Operators turn a small handwheel by ball grips, 72 mm from its axis. This part carries one ball. Its datum is the floor of the socket in the wheel's hub, with lengths measured outward.

- Hub socket: 8.1 mm bore from the floor to the hub's surface, about 7.5 mm out. An M6 thread continues 10.5 mm below the floor.
- Ball: 25 mm phenolic, with an M6 insert 9 mm deep. Its flat seat must stand 50 mm from the floor, which puts the ball's centre at 60 mm.
- Load: up to 50 N from the hand, across the part at the ball's centre.
- Both joints must pull up tight on a shoulder, without the thread bottoming first.
- Handled daily in a dry laboratory and wiped clean.

Three go into each wheel, 600 a year.

Bending from the hand decides this part. At the hub's surface 50 N acts about 52 mm out, and an 8 mm round sees 2.6 N·m / 50 mm³ = 52 MPa. Bright 420 stainless bar of that size carries this easily, and only its ends need turning and threading.

The plain shank is 50 mm long between its shoulders, which sets the ball's place. Its inner 7.5 mm sits in the hub's 8.1 mm bore. Without that support, a joint that worked loose would put all the bending on the M6 thread's 4.5 mm relief: 50 N x 60 mm / 8.9 mm³, or about 335 MPa.

The threads are 9 mm long at the hub and 8 mm at the ball. That leaves 1.5 mm and 1 mm spare in their holes, so both shoulders seat first. A relief two pitches long beside each shoulder lets the mating part close against it.

The model, in OpenSCAD:

```openscad
// Spoke. z runs outward along its axis; the floor of the hub's socket is at z = 5, not 0.

$fn = 96;

// Threads: [d, pitch, start, end]
SPOKE_D = 8;
SPOKE_L = 63;
SPOKE_TAP = [6, 1, 5, -5.5];
SPOKE_STUDS = [[6, 1, SPOKE_TAP[2], -4], [6, 1, SPOKE_L - 8, SPOKE_L]];

// The z that lies so many pitches beyond a thread's end.
function past(thread, pitches) =
    thread[3] + pitches * thread[1] * sign(thread[3] - thread[2]);

// Half section of a male thread with a relief of two pitches at its shoulder and a chamfered tip.
module stud(thread) {
    d = thread[0];
    start = thread[2];
    end = thread[3];
    root = d - 1.5 * thread[1];
    relief = start + past(thread, 2) - end;
    polygon([
        [0, start],
        [root / 2, start],
        [root / 2, relief],
        [d / 2, relief],
        [d / 2, past(thread, -0.75)],
        [root / 2, end],
        [0, end]
    ]);
}

rotate_extrude() {
    translate([0, SPOKE_STUDS[0][2]])
        square([SPOKE_D / 2, SPOKE_STUDS[1][2] - SPOKE_STUDS[0][2]]);
    for (thread = SPOKE_STUDS)
        stud(thread);
}
```
